Design the body of a single-use 50 ml separation tube, 200,000 a year. Heights are from the underside of the tip.

- Centrifuge seat: a cone, 6 mm across at the tip and 27.6 mm at 15 mm.
- Rack: 29.8 mm holes; barrel at most 29.3 mm.
- Inner ring, polypropylene: 26.82 mm across at 42.1 mm, 26.85 mm at 43.6 mm. It takes up 0.9 ml between 38 and 46 mm. It drops in from the mouth, and its last travel must wedge it with 0.5 mm of squeeze.
- Cap: right-hand thread 31.8 x 2 mm, three starts, 30.2 mm root, from 103.5 to 111 mm. Rim at 113 mm, at most 29.3 mm across. Its plug needs a 27.6 mm bore at 109.5 mm.

Spinning puts 0.84 MPa on the wall at 15 mm. Users read the contents in 1 ml steps from 5 to 45 ml, at 50, and at 0.5, 1 and 2 ml. Expect gamma sterilisation, 4 to 40 °C and ethanol wipes.

The ring and the plug fix the bore at two heights, and a straight taper of 0.019 mm per millimetre joins them. That taper wedges the ring and is also the draft for a single moulding core, so no parting line crosses a seal.

Clear medical polypropylene shows the contents and tolerates the lasting stretch at the ring. It must be a grade stabilised for gamma, as others turn brittle and could crack there. The outside follows the bore, which keeps the barrel wall at 0.9 mm. Under a tick 0.8 mm remains, and the liquid's pressure alone gives 0.84 x 13.35 / 0.8 = 14 MPa, under half of yield.

The ticks are engraved 0.1 mm deep in the barrel, less than the 0.2 mm by which its radius shrinks, so once the core is drawn the tube leaves a one-piece cavity. Their heights follow the volume of the tapered bore less that of the ring, so they spread beside the ring and close up slightly toward the top. Ticks for the bore alone would leave out the ring's 0.9 ml, and contents that stand above it would read almost a whole step too high. At 16, 17 and 18 ml the surface stands within the ring, whose section puts 0.1, 0.38 and 0.8 ml of it under the liquid. These ticks therefore sit 0.2, 0.7 and 1.5 mm higher than the bore alone would put them, and those from 19 ml up sit 1.5 to 1.6 mm higher. The top one, at 101.1 mm, still clears the thread. The flat tip takes the gate, and split jaws form the thread. A chamfer, 0.3 mm across and 0.6 mm deep, leads the plug into the mouth.

CAD program (CadQuery, mm):

```python
"""Tube."""

from math import hypot, pi
import cadquery as cq
from cadquery.selectors import NearestToPointSelector

HEIGHT = 115
ROOT_R = 0.3  # in inside corners
CAP_TOP = 2
TUBE_H = HEIGHT - CAP_TOP
WALL = 0.9
TIP_D = 6
TIP_EDGE = 1
KNEE_R = 1
CONE_H = 15
SHOULDER_D = 27.6
NECK_D = 29.3  # of the barrel under the thread, and of the rim over it
NECK_H = 9.5
MOUTH_BEVEL = (0.3, 0.6)  # across, along
CONE_SLOPE = (SHOULDER_D - TIP_D) / 2 / CONE_H
TAPER = (NECK_D - SHOULDER_D) / 2 / (TUBE_H - NECK_H - CONE_H)
FLOOR_R = TIP_D / 2 + WALL * (CONE_SLOPE - hypot(1, CONE_SLOPE))
KNEE_Z = CONE_H + WALL * (hypot(1, CONE_SLOPE) - 1) / (CONE_SLOPE - TAPER)  # where cone and barrel meet inside
THREAD_D = 31.8
PITCH = 2
STARTS = 3
TURNS = 1.25
THREAD_FLANK = 0.5
LEAD = STARTS * PITCH
THREAD_FOOT = TUBE_H - NECK_H
THREAD_TOP = THREAD_FOOT + TURNS * LEAD
TICK_R = 0.25
TICK_DEPTH = 0.1
FIRST_ML, LAST_FINE_ML, FULL_ML, LONG_EVERY = 5, 45, 50, 5
SHORT_TICK, LONG_TICK = 32, 50
CONE_TICKS = {0.5: 34, 1: 50, 2: 66}
CONE_TICKS_AT = -90
RING_ML = 0.9  # taken up by the inner ring
RING_PART_ML = {16: 0.1, 17: 0.38, 18: 0.8}  # of it under the liquid, at contents that end within the ring


def outside(z):
    """Radius of the tube at height z."""
    return SHOULDER_D / 2 + (z - CONE_H) * (TAPER if z > CONE_H else CONE_SLOPE)


def bore(z):
    """Radius inside the barrel at height z."""
    return SHOULDER_D / 2 - WALL + (z - CONE_H) * TAPER


def level(ml):
    """Height at which that much liquid stands in the plain tube."""
    in_cone = pi * (bore(KNEE_Z) ** 3 - FLOOR_R**3) / (3 * CONE_SLOPE)
    more = 1000 * ml - in_cone
    slope = TAPER if more > 0 else CONE_SLOPE
    radius = (bore(KNEE_Z) ** 3 + 3 * slope * more / pi) ** (1 / 3)
    return KNEE_Z + (radius - bore(KNEE_Z)) / slope


def ring_under(ml):
    """Volume of the ring under the surface of that much liquid."""
    return RING_PART_ML.get(ml, RING_ML if ml > max(RING_PART_ML) else 0)


def ticks():
    """Height, direction and length of each tick."""
    # The ticks follow the volume of the drafted bore less the ring, so they spread beside it and close up a little toward the top
    barrel = [(level(ml + ring_under(ml)), 0, SHORT_TICK if ml % LONG_EVERY else LONG_TICK) for ml in [*range(FIRST_ML, LAST_FINE_ML + 1), FULL_ML]]
    return barrel + [(level(ml), CONE_TICKS_AT, arc) for ml, arc in CONE_TICKS.items()]


def corner(x, z):
    """Selects the corner of a section at this point."""
    return NearestToPointSelector((x, z, 0))


under, over = THREAD_FOOT - THREAD_FLANK, THREAD_TOP + THREAD_FLANK
lead_in = TUBE_H - MOUTH_BEVEL[1]

# Cone, tapered barrel and threaded neck
section = (
    cq.Sketch()
    .polygon([
        (0, 0), (TIP_D / 2, 0), (SHOULDER_D / 2, CONE_H),
        (outside(under), under), (THREAD_D / 2, THREAD_FOOT), (THREAD_D / 2, THREAD_TOP), (NECK_D / 2, over),
        (NECK_D / 2, TUBE_H), (bore(TUBE_H) + MOUTH_BEVEL[0], TUBE_H), (bore(lead_in), lead_in),
        (bore(KNEE_Z), KNEE_Z), (FLOOR_R, WALL), (0, WALL), (0, 0),
    ])
    .vertices(corner(TIP_D / 2, 0) + corner(FLOOR_R, WALL)).fillet(TIP_EDGE).reset()
    .vertices(corner(bore(KNEE_Z), KNEE_Z)).fillet(KNEE_R).reset()
    .vertices(corner(outside(under), under) + corner(NECK_D / 2, over)).fillet(ROOT_R).reset()
)
tube = cq.Workplane("XZ").placeSketch(section).revolve(360, (0, 0, 0), (0, 1, 0))

# Ticks: engraved with a round bottom, and less deep than the barrel shrinks from its mould
for z, direction, arc in ticks():
    tick = (
        cq.Workplane("XZ")
        .moveTo(outside(z) + TICK_R - TICK_DEPTH, z)
        .circle(TICK_R)
        .revolve(arc, (0, 0, 0), (0, 1, 0))
        .rotate((0, 0, 0), (0, 0, 1), direction - arc / 2)
    )
    tube = tube.cut(tick)

result = tube
```
